One of two end columns that carry four shelves on a delivery robot. Datum: middle of its flat inner face, at the foot; depth runs outward.

- Foot: M8 screws from below at x ±77.5, depth 14, and x ±52, depth 29.5.
- Shelf brackets on the flat face: M5 screws at x ±47 and ±63, in rows 6 above and 16 below each shelf top. Shelf tops at 28, 220, 412 and 604 mm, movable in steps of 96.
- Top, 776 mm up: a cap with 6.4 mm pegs, 7 long, at x ±77.5, depth 14, and tongues behind the flat wall, held by M5 screws at x ±55, 8 mm down.
- Each side edge, depth 14: a 10 mm LED tape behind a slide-in diffuser, face 15.5 wide, feet 18.5 wide and 1.3 thick.

Worst bracket load 450 N; allow 100 N m at the foot from people pulling the rack. 500 a year, indoors, visible.

Everything but the cross holes runs the full height, so an extrusion in 6063-T6 gives it in one pass. The section is 190 x 42 mm, flat inside and bowed outside, with 3 mm walls and two 2.6 mm webs.

Four screw ports run through it, cored at 6.8 mm, which is the tapping size for M8. Only the foot is tapped, 20 mm deep. A pull of 100 N m puts about 2 kN at most on a foot screw. The outer ports take the cap's pegs above.

Behind the shelf screws the flat wall thickens to 6 mm over 30 mm wide pads, so M5 threads hold without nuts. Fourteen rows of four holes cover every 96 mm step.

Each edge has a 16 mm mouth, a 19 x 1.8 mm slot for the diffuser's feet and a 12 mm channel for the tape behind it. The piece is sawn, drilled, tapped and powder-coated.

The part in build123d (millimetres):

```python
"""Rear upright."""

from functools import cache
from math import hypot, radians, tan
from build123d import *

UP = (0, 0, 1)
DOWN = (0, 0, -1)
BACK = (0, 1, 0)
ON_BASE = (Align.CENTER, Align.CENTER, Align.MIN)
HANGING = (Align.CENTER, Align.CENTER, Align.MAX)
PLATE_Z, PLATE_T = 270, 8
PLATE_TOP = PLATE_Z + PLATE_T
UPRIGHT_W = 190
UPRIGHT_SIDE = 28
UPRIGHT_DEPTH = 42
UPRIGHT_TOP = 1054
UPRIGHT_L = UPRIGHT_TOP - PLATE_TOP
UPRIGHT_WALL, UPRIGHT_EDGE, WEB_X, WEB_T = 3, 3, 26, 2.6
PAD_X, PAD_W, PAD_T = 55, 30, 6  # thickened for the shelf screws
PORTS = [(-77.5, 14, 0), (77.5, 14, 180), (-52, 29.5, -90), (52, 29.5, -90)]  # x, v, way that the M8 screw port opens
PORT_CORE, PORT_OD, PORT_THREAD = 6.8, 13.4, 20
LIGHT_V, LIGHT_W, LIGHT_LIP, LIGHT_FLOOR = 14, 16, 2.2, 87
LIGHT_SLOT, LIGHT_CHANNEL = (19, 1.8), 12
CAP_SCREW_Z = -8
SHELF_Z, SHELF_PITCH, SHELVES = 306, 192, 4
TAB_ROWS = (6, -16)
TAB_SCREWS = [-63, -47, 47, 63]
HOLE_LEVELS = [SHELF_Z + row + k * SHELF_PITCH / 2 for k in range(2 * SHELVES - 1) for row in TAB_ROWS]


def aim(point, way, across=None):
    """The place at a point whose z points along way."""
    return Location(Plane(origin=point, x_dir=across, z_dir=way))


BOW = ((UPRIGHT_W / 2) ** 2 + (UPRIGHT_DEPTH - UPRIGHT_SIDE) ** 2) / (2 * (UPRIGHT_DEPTH - UPRIGHT_SIDE))
SHELF_THREADS = [(x, z - PLATE_TOP) for z in HOLE_LEVELS for x in TAB_SCREWS]
CAP_THREADS = [(s * PAD_X, UPRIGHT_L + CAP_SCREW_Z) for s in (1, -1)]


def upright_outline(inset=0):
    """Flat inside, bowed outside."""
    with BuildSketch() as outline:
        with Locations((0, inset)):
            Rectangle(UPRIGHT_W - 2 * inset, 2 * UPRIGHT_DEPTH, align=(Align.CENTER, Align.MIN))
        with Locations((0, UPRIGHT_DEPTH - BOW)):
            Circle(BOW - inset, mode=Mode.INTERSECT)
        fillet(outline.vertices(), max(UPRIGHT_EDGE - inset, 1))
    return outline.sketch


@cache
def upright_section():
    """The extrusion: three chambers, two thick pads, four open screw ports and a light groove in each edge."""
    half = UPRIGHT_W / 2
    with BuildSketch() as hollow:
        add(upright_outline(UPRIGHT_WALL))
        Rectangle(2 * (LIGHT_FLOOR - UPRIGHT_WALL), 4 * UPRIGHT_DEPTH, mode=Mode.INTERSECT)
        with GridLocations(2 * WEB_X, 0, 2, 1):
            Rectangle(WEB_T, 4 * UPRIGHT_DEPTH, mode=Mode.SUBTRACT)
        with GridLocations(2 * PAD_X, 0, 2, 1):
            RectangleRounded(PAD_W, 2 * PAD_T, 2, mode=Mode.SUBTRACT)
        with Locations([(x, v) for x, v, _ in PORTS]):
            Circle(PORT_OD / 2, mode=Mode.SUBTRACT)
        fillet([v for v in hollow.vertices() if any(abs(hypot(v.X - x, v.Y - y) - PORT_OD / 2) < 0.01 for x, y, _ in PORTS)], 1)
    with BuildSketch() as section:
        add(upright_outline())
        add(hollow.sketch, mode=Mode.SUBTRACT)
        with Locations([Location((x, v), way) for x, v, way in PORTS]):
            Circle(PORT_CORE / 2, mode=Mode.SUBTRACT)
            Polygon((0, 0), (7, -7 * tan(radians(30))), (7, 7 * tan(radians(30))), align=None, mode=Mode.SUBTRACT)
        with Locations(Location((half, LIGHT_V), 180), Location((-half, LIGHT_V), 0)):
            Rectangle(2 * LIGHT_LIP, LIGHT_W, mode=Mode.SUBTRACT)
            Rectangle(2 * (half - LIGHT_FLOOR), LIGHT_CHANNEL, mode=Mode.SUBTRACT)
            with Locations((LIGHT_LIP + LIGHT_SLOT[1] / 2, 0)):
                Rectangle(LIGHT_SLOT[1], LIGHT_SLOT[0], mode=Mode.SUBTRACT)
    return section.sketch


tapped_ends = [(0, DOWN)]
more_threads = CAP_THREADS

with BuildPart() as body:
    extrude(upright_section(), UPRIGHT_L, dir=UP)
    with Locations([aim((x, v, z), way) for x, v, _ in PORTS for z, way in tapped_ends]):
        Cylinder(8 / 2, PORT_THREAD, align=HANGING, mode=Mode.SUBTRACT)
    with Locations([aim((x, 0, z), BACK) for x, z in (*SHELF_THREADS, *more_threads)]):
        Cylinder(5 / 2, PAD_T, align=ON_BASE, mode=Mode.SUBTRACT)

result = body.part
```
